We need the thigh of a small walking robot: one piece that holds two servos rigidly to each other. Origin on the hip axis, midway between the servo's screw faces; y backward, z up, mm.
- Both servos are 40 x 20, with screw faces 38.5 apart and their axes square to those faces. The faces' edges are chamfered 0.5.
- The hip servo hangs from (0, 0) down to z -30, between y ±10.
- The knee servo's axis is at y 24.5, z -48.5. Its body runs forward from there, rising 13 degrees.
- M2 threads, measured from each axis along the body and across it: one face (20, ±7) and (27, 0); the other (12, ±7.5) and (27, ±7.5). The faces change sides between left and right leg.
- Either servo can stall at 1.67 N m.
- Joint brackets turn outside 25.7 to either side of the middle. Round each axis a collar and a horn, up to 20 across, stand between screw face and bracket. The hip's bracket also turns round the hip axis, outside a radius of 23, from straight up to 117 degrees forward and 18 back. Standing straight up it is 22.4 from front to back, but 53.9 from z 26 upward, where it is 22.4 from side to side and its lower corners are rounded 2.4. The knee's bracket, 22.4 wide, turns round the knee axis outside the same radius, from 27 to 137 degrees back of straight down.
- 1,000 a year, half for each leg. One spare for both legs is preferred.

Both servos show their screw faces to the same two sides, so a channel can clasp them together. It is laser cut from 1.2 mm 5052-H32 and bent twice. The cheeks are 38.9 mm apart inside, which leaves 0.2 mm a side for bend scatter and paint. The web runs down the front, 0.3 mm clear of the hip servo.

To serve both legs, each cheek carries the hole patterns of both faces for both servos. One of the four holes of the second face falls off the cheek's edge each time, so six screws a side remain.

The worst section is at z -27, where three holes lie in a row across a 21.8 mm cheek. Its modulus is about 65 mm³. Even if one cheek takes a full stall, that is 1670/65 = 26 MPa.

With screw heads the sides reach 22.3 mm from the middle, inside the turning brackets. At 117 degrees forward the wide part of the hip's bracket passes the web, near z -35, with only 0.3 mm to spare. Paint, the screws' play or half a degree more can use that up, so the part as drawn doesn't surely allow the full swing. The web must get a window there, 26 wide from z -31 to -39, into which the chevron's point runs out. The bracket then clears the window's upper edge by 26 - 11.5 sin 117° + 31 cos 117° = 1.7 mm, and the lower edge by more. The stress above counts on a cheek alone, so it stays as it is. On a guard without the window the forward limit must be set on each built leg, and may fall a degree short of the brief. A chevron is cut through the web. Holes beside the bends are drilled after bending.

CAD program (FreeCAD, mm):

```python
"""Thigh guard."""

import math
import FreeCAD as App
import Part
from FreeCAD import Vector

SHEET = 1.2  # the inside bend radius is one thickness
BEND = 2 * SHEET  # outside radius of a bend
M2_CLEAR = 2.4
FORK_PLAY = 0.4  # between a servo and the two cheeks that are screwed to it; it takes up the bends' scatter and the coat
PAD = 19.25  # from the middle of the case to each screw face
DRIVEN_HOLES = [(20, -7), (20, 7), (27, 0)]
IDLER_HOLES = [(12, -7.5), (12, 7.5), (27, -7.5), (27, 7.5)]
CLASP = PAD + FORK_PLAY / 2 + SHEET
CHANNEL_BACK = 11.5  # from the hip servo's middle to the outside of the web
CHANNEL_TOP = -9.5
KNEE_Y, KNEE_Z, KNEE_TILT = 24.5, -48.5, 13  # the knee servo lies across the thigh, rising forward
GUARD_BOTTOM = -51
GUARD_CHEEK = [(-4, CHANNEL_TOP, 3), (10.3, -17.5, 4), (10.3, -36, 10), (15.3, -57.3, 2.5)]
GUARD_CHEVRON = (8, -23.5, -32.3, 3.6)  # half width, height of the tips, of the inner point, stroke
THROUGH = 200


def both(points):
    """The points, and their mirror images about the first axis's zero in reverse order."""
    return [*points, *[(-p[0], *p[1:]) for p in reversed(points) if p[0]]]


def outline(corners):
    """A polygon of (u, v) or (u, v, corner radius)."""
    points = [Vector(c[0], c[1], 0) for c in corners]
    arcs, ends = [], []
    for i, corner in enumerate(corners):
        p = points[i]
        if len(corner) < 3:
            arcs.append(None)
            ends.append((p, p))
            continue
        r = corner[2]
        a = (points[i - 1] - p).normalize()
        b = (points[(i + 1) % len(points)] - p).normalize()
        half = a.getAngle(b) / 2
        start, end = p + a * (r / math.tan(half)), p + b * (r / math.tan(half))
        middle = p + (a + b).normalize() * (r / math.sin(half) - r)
        arcs.append(Part.Arc(start, middle, end).toShape())
        ends.append((start, end))
    edges = []
    for i, arc in enumerate(arcs):
        if arc:
            edges.append(arc)
        edges.append(Part.LineSegment(ends[i][1], ends[(i + 1) % len(ends)][0]).toShape())
    return Part.Face(Part.Wire(edges))


def chevron(half, tips, point, stroke):
    return outline(both([(0, point - stroke), (half, tips - stroke), (half, tips), (0, point)]))


def at_knee(points):
    """Holes of the knee servo as (y, z) of the thigh."""
    c, s = math.cos(math.radians(KNEE_TILT)), math.sin(math.radians(KNEE_TILT))
    return [(KNEE_Y - a * c + b * s, KNEE_Z + a * s + b * c) for a, b in points]


def hanging(points):
    """Holes of a servo that hangs from its output, as (across, z)."""
    return [(b, -a) for a, b in points]


GUARD_IDLER_HOLES = [p for p in IDLER_HOLES if p != IDLER_HOLES[1]]
GUARD_DRIVEN, GUARD_IDLER = hanging(DRIVEN_HOLES) + at_knee(DRIVEN_HOLES), hanging(GUARD_IDLER_HOLES) + at_knee(GUARD_IDLER_HOLES)

front = -CHANNEL_BACK
inside = CLASP - SHEET
section = outline(both([(CLASP, front, BEND), (CLASP, KNEE_Y), (inside, KNEE_Y), (inside, front + SHEET, SHEET)]))
guard = section.extrude(Vector(0, 0, -THROUGH))

side = outline([(front - 1, CHANNEL_TOP), *GUARD_CHEEK, (front + BEND, GUARD_BOTTOM), (front - 1, GUARD_BOTTOM)])
side = side.rotated(Vector(0, 0, 0), Vector(1, 1, 1), 120)  # XY to YZ
side = side.translated(Vector(-THROUGH, 0, 0))
guard = guard.common(side.extrude(Vector(2 * THROUGH, 0, 0)))

# both cheeks carry both hole patterns, so one guard serves both legs
holes = [
    Part.makeCylinder(M2_CLEAR / 2, 2 * THROUGH, Vector(-THROUGH, y, z), Vector(1, 0, 0))
    for y, z in GUARD_DRIVEN + GUARD_IDLER
]
guard = guard.cut(holes)

mark = chevron(*GUARD_CHEVRON).rotated(Vector(0, 0, 0), Vector(1, 0, 0), 90)  # XY to XZ
guard = guard.cut(mark.extrude(Vector(0, -CHANNEL_BACK, 0)))

result = guard
Part.show(result)
```
